A 12 kV three-pole load switch turns in a gas-tight insulating vessel, split level with its shaft; this is the lower half, 300 a year. From the middle pole, the outer ones lie at ±210 mm; the blades sweep a radius of 97 mm, and their 25 mm shaft runs in bushes 28 mm across and 20 long that begin at ±275 mm, with a 3 mm O-ring at 302 mm in front. At each pole the half holds an 8 mm thick copper contact, whose arc, of 80 to 105 mm radius, covers 70° from straight down to the right, seen from the front, and whose 40 mm wide stem leads down to a cable joint at 290 mm; the vessel hangs in a 270 mm gap of a steel deck, which runs from 315 mm in front of the middle pole to the deck's rear edge, 374 mm behind it, on M8 bolts at ±152 and ±250 mm, and holds sulphur hexafluoride at 0.4 bar until a membrane in the upper half bursts at 5 bar.

The half must insulate, hold gas and fix the contacts, so it is epoxy cast round them. Casting under vacuum keeps out bubbles, in which discharges would start.

It is a half cylinder of 118 mm inside radius, 21 mm beyond the blades, with a 12 mm wall. At 5 bar the wall sees 0.5 x 118 / 12 = 5 MPa. The 15 mm flange is bonded to the upper half: 0.5 MPa x 236 x 550 mm = 65 kN on some 107,000 mm² is 0.6 MPa on average. But the pull comes through the wall, so along the gas space the bond sees up to the wall's own 5 MPa; a structural epoxy bears 20 MPa or more. The same flange rests on the deck.

A ridge as thick as the contact backs each arc, and leaves its full 25 mm width bare for the blades to slide on. Ribs 25 mm high stand between the poles and lengthen the path along the surface.

Below, each stem leaves through a bushing, whose three sheds do the same outside. The end walls are 35 mm thick, for bush and O-ring.

CAD program (CadQuery, mm):

```python
"""Lower switch shell."""

import math
import cadquery as cq

SHEET = 2
HV_D = 980
PHASE_PITCH = 210
SWITCH_Y = 600
SWITCH_STEP = 60
POLES = (-PHASE_PITCH, 0, PHASE_PITCH)
SHELL_R = 130
SHELL_WALL = 12
SHELL_HALF = 310
GAS_HALF = 275
SHELL_FLANGE = 15
BUSHING_H = 210
SHELL_BOLTS = [(x, y) for x in (-152, 152) for y in (-250, 250)]
CONTACT_W, CONTACT_T, CONTACT_R, ARC_R, CABLE_TERMINAL_R = 40, 8, 80, 105, 290
SHAFT_D = 25
JOURNAL_D = 28
JOURNAL_L = 20
SEAL_Y = -302
SIDES = (-1, 1)


def polar(radius, degrees):
    return radius * math.cos(math.radians(degrees)), radius * math.sin(math.radians(degrees))


def bearing(radius, degrees):
    return polar(radius, 90 - degrees)


def arc_band(inner, outer):
    """A band as thick as the contact, over the 70 degrees that its arc covers, from straight down toward +x."""
    start, end = 180, 2 * SWITCH_STEP - 10
    middle = (start + end) / 2
    return (
        cq.Workplane("XZ")
        .moveTo(*bearing(inner, start))
        .lineTo(*bearing(outer, start))
        .threePointArc(bearing(outer, middle), bearing(outer, end))
        .lineTo(*bearing(inner, end))
        .threePointArc(bearing(inner, middle), bearing(inner, start))
        .close()
        .extrude(CONTACT_T / 2, both=True)
    )


inside = SHELL_R - SHELL_WALL
sheds = [(r, z + up) for z in (145, 170, 195) for r, up in ((34, 0), (50, 4), (50, 8), (34, 13))]
ribs = [(inside - high, s * PHASE_PITCH / 2 + y) for s in SIDES for high, y in ((0, -6), (25, -3), (25, 3), (0, 6))]  # lengthen the creepage between the poles

shell = (
    cq.Workplane("XZ")
    .moveTo(-SHELL_R, 0)
    .threePointArc((0, -SHELL_R), (SHELL_R, 0))
    .close()
    .extrude(SHELL_HALF, both=True)
)

flange_y = (-SHELL_HALF - 20, HV_D - 3 * SHEET - SWITCH_Y)
flange = (
    cq.Workplane("XY")
    .center(0, sum(flange_y) / 2)
    .rect(2 * SHELL_R + 80, flange_y[1] - flange_y[0])
    .extrude(-SHELL_FLANGE)
    .edges("|Z")
    .fillet(15)
)
shell = shell.union(flange)

bushing_profile = [(0, 100), (38, 100), *sheds, (34, BUSHING_H), (0, BUSHING_H)]
bushing = (
    cq.Workplane("XZ")
    .polyline([(r, -h) for r, h in bushing_profile])
    .close()
    .revolve(360, (0, 0, 0), (0, 1, 0))
)
for y in POLES:
    shell = shell.union(bushing.translate((0, y, 0)))

gas_space = (
    cq.Workplane("XY")
    .polyline([(0, -GAS_HALF), (inside, -GAS_HALF), *ribs, (inside, GAS_HALF), (0, GAS_HALF)])
    .close()
    .revolve(360, (0, 0, 0), (0, 1, 0))
)
shell = shell.cut(gas_space)

# contact supports, and the slots for the contact bars
support = arc_band(ARC_R, inside + 2)
bar = (
    cq.Workplane("XY", origin=(0, 0, -CONTACT_R))
    .rect(CONTACT_W, CONTACT_T)
    .extrude(-(CABLE_TERMINAL_R + 20 - CONTACT_R))
)
for y in POLES:
    shell = shell.union(support.translate((0, y, 0))).cut(bar.translate((0, y, 0)))

journals = cq.Workplane("XZ").circle(JOURNAL_D / 2).extrude(GAS_HALF + JOURNAL_L, both=True)
shaft_hole = cq.Workplane("XZ").circle((SHAFT_D + 0.4) / 2).extrude(2 * SHELL_HALF)
seal_groove = cq.Workplane("XZ", origin=(0, SEAL_Y, 0)).circle((SHAFT_D + 4.8) / 2).extrude(2, both=True)  # O-ring groove
bolt_holes = cq.Workplane("XY").pushPoints(SHELL_BOLTS).circle(9 / 2).extrude(-SHELL_FLANGE)

result = shell.cut(journals).cut(shaft_hole).cut(seal_groove).cut(bolt_holes)
```
